The shaft carries the motor's rotor hub and the wave generator of a strain wave gear in a hip drive. Datum is the outer face of the outer ball bearing; distances run inward.

- Two 688 bearings, bore 8, fill 0 to 10 mm. Their outer rings have an 11 mm bore, which must not be touched.
- A 0.5 mm shim and the rotor hub follow, to 15.9.
- The wave generator, bore 8, ends at 27. Two M3 set screws press on the shaft at 18.2, at 90° to each other. It must run true within 0.015 mm.
- All of this is clamped axially from the inner end, over a washer with a 4.3 mm hole.
- Outward of the datum, a sensor chip on a board 6.5 mm away reads a 6 × 2.5 mm magnet that turns with the shaft.

Peak torque is 0.6 N m at up to 4,000 rpm, with 51 N of thrust. Grease inside. 300 a year.

Everything hangs on one clamped stack, so the shaft is a headed pin. The head bears on the outer bearing and a screw at the far end pulls the rest against it. The journal is 26.7 mm long, 0.3 less than the stack, so the washer presses on the wave generator and not on the shaft's end. That end has an M4 thread 8 mm deep.

The journal measures 7.995 mm, a close fit that keeps the generator centred. The head is 10.5 mm across, just clear of the 11 mm outer rings, and 3.5 mm high. It holds the magnet in a pocket of 6.1 × 2.5 and leaves 3 mm to the board.

I choose stainless 303: it turns freely and, being austenitic, hardly draws off the magnet's field. It is turned from bar. Two flats, 0.5 mm deep and at right angles, are then milled from the inner end to past the set screws, so their burrs can't jam the generator on the journal.

The part in FreeCAD (millimetres):

```python
"""Rotor shaft. Z points outward, and the datum, the outer bearing's outer face, lies at z = 12."""

import FreeCAD as App
import Part
from FreeCAD import Vector

PITCH = {2: 0.4, 2.5: 0.45, 3: 0.5, 4: 0.7, 5: 0.8, 10: 1}
CORE = {2: 1.6, 2.5: 2.05, 3: 2.5, 4: 3.3, 5: 4.2, 10: 9}
WAVE_LENGTH = 11.1
SPLINE_Z = -15
SHAFT_D = 8
SHAFT_HEAD = 10.5
SHAFT_FLAT = 3.5
FIT = 0.005  # the journal's play in the wave generator's bore of 8, on the diameter
WAVE_TOP = SPLINE_Z + WAVE_LENGTH
SHAFT_FLAT_Z = WAVE_TOP - 0.4
SHAFT_R = SHAFT_D / 2 - FIT / 2
SHAFT_SECTION = [
    (0, SPLINE_Z + 0.3),
    (SHAFT_R - 0.4, SPLINE_Z + 0.3),
    (SHAFT_R, SPLINE_Z + 0.3 + 0.4),
    (SHAFT_R, 12),
    (SHAFT_HEAD / 2, 12),
    (SHAFT_HEAD / 2, 15.5 - 0.3),
    (SHAFT_HEAD / 2 - 0.3, 15.5),
    (0, 15.5),
]


def turn(section):
    points = [Vector(r, 0, z) for r, z in section]
    face = Part.Face(Part.makePolygon(points + points[:1]))
    return face.revolve(Vector(0, 0, 0), Vector(0, 0, 1), 360)


def drill(z, d, depth, way=1):
    """A hole on the axis from height z, in a face that points up (1) or down (-1)."""
    return Part.makeCylinder(d / 2, depth, Vector(0, 0, z), Vector(0, 0, -way))


def tap(z, d, depth, way=1):
    core = drill(z, CORE[d], depth + 2.5 * PITCH[d], way)
    return drill(z, d, depth, way).fuse(core)


def shaft_flats():
    height = SHAFT_FLAT_Z - SPLINE_Z
    side = Part.makeBox(5 - SHAFT_FLAT, 10, height, Vector(SHAFT_FLAT, -5, SPLINE_Z))
    front = Part.makeBox(10, 5 - SHAFT_FLAT, height, Vector(-5, -5, SPLINE_Z))
    return side.fuse(front)


shaft = turn(SHAFT_SECTION)
shaft = shaft.cut(drill(15.5, 6.1, 2.5))  # for the encoder's magnet
shaft = shaft.cut(tap(SPLINE_Z + 0.3, 4, 8, -1))
shaft = shaft.cut(shaft_flats())  # flats for the set screws

result = shaft.removeSplitter()
Part.show(result)
```
